This shaft centres and holds down the rotor of a drone motor with a turning outer bell. Measure up from the lower bearing's underside.

Two 6901 bearings (12 mm bore, 6 mm wide) sit at 0 to 6 and 14 to 20, with a spacer between their inner rings. The bell has a 12 H7 bore from 20 to 29, then a 15.4 mm recess up to its face at 31. Above that come a disc and a seat with 10.2 mm holes, then the propeller's 10 mm bore from 40 to 50, closed by a cap.

The propeller is screwed to the bell, so no drive torque passes through the shaft. It pulls up with 147 N at up to 4,000 rpm. The lower bearing must take that pull. Below, the room ends at -7. Pesticide mist reaches the shaft. 6,000 a year.

With no torque to carry, the work is alignment and a 147 N pull. Stainless 303 turns freely from bar and stands the damp. Both journals and the bell's seat are turned in one chucking, so that they run true to each other.

The journals are 12.01 mm, a light press in the bearings. Above them the bell's seat grows to 12.04 mm, so the bearings slide past nothing larger than their own fit.

A 15 mm collar rests on the ledge in the bell's recess. The bell lifts against it, and the press fit need not hold the thrust alone. The collar stops 0.2 mm below the bell's face, so the disc lies flat.

At the foot, a groove 1.1 mm wide and 11.5 mm across takes a standard circlip. It leaves 0.5 mm for a shim under the lower bearing. The top is a 9.95 mm pilot that ends at 49, 1 mm short of the cap. Chamfers at both ends lead the parts on.

The part in CadQuery (millimetres):

```python
"""Shaft. The lower bearing's underside lies at z = 42, so heights here are 42 more than those measured from it."""

import cadquery as cq

TOWER_TOP = 62
BEARINGS_Z = (42, 56)
JOURNAL_D = 12.01
SHAFT_FOOT, GROOVE_D, SHIM_T = 38, 11.5, 0.5  # groove to DIN 471
BELL_FACE = 73
COLLAR_Z, SHAFT_COLLAR, SHAFT_PRESS, PILOT_D, PILOT_TOP = 71, 15, 12.04, 9.95, 91


def spin(profile):
    """Revolves (radius, z) about z."""
    return cq.Workplane("XZ").polyline(profile).close().revolve(360, (0, 0), (0, 1))


CLIP_GROOVE = (BEARINGS_Z[0] - SHIM_T - 1.1, BEARINGS_Z[0] - SHIM_T)
SHAFT_PROFILE = [(JOURNAL_D / 2 - 0.7, SHAFT_FOOT), (JOURNAL_D / 2, SHAFT_FOOT + 0.7), (JOURNAL_D / 2, TOWER_TOP), (SHAFT_PRESS / 2, TOWER_TOP + 0.5), (SHAFT_PRESS / 2, COLLAR_Z),
                 (SHAFT_COLLAR / 2, COLLAR_Z), (SHAFT_COLLAR / 2, BELL_FACE - 0.2), (PILOT_D / 2, BELL_FACE - 0.2), (PILOT_D / 2, PILOT_TOP - 0.8), (PILOT_D / 2 - 0.8, PILOT_TOP)]

shaft = spin([(0, SHAFT_FOOT), *SHAFT_PROFILE, (0, PILOT_TOP)])
groove = spin([(GROOVE_D / 2, CLIP_GROOVE[0]), (JOURNAL_D, CLIP_GROOVE[0]), (JOURNAL_D, CLIP_GROOVE[1]), (GROOVE_D / 2, CLIP_GROOVE[1])])

result = shaft.cut(groove)
```
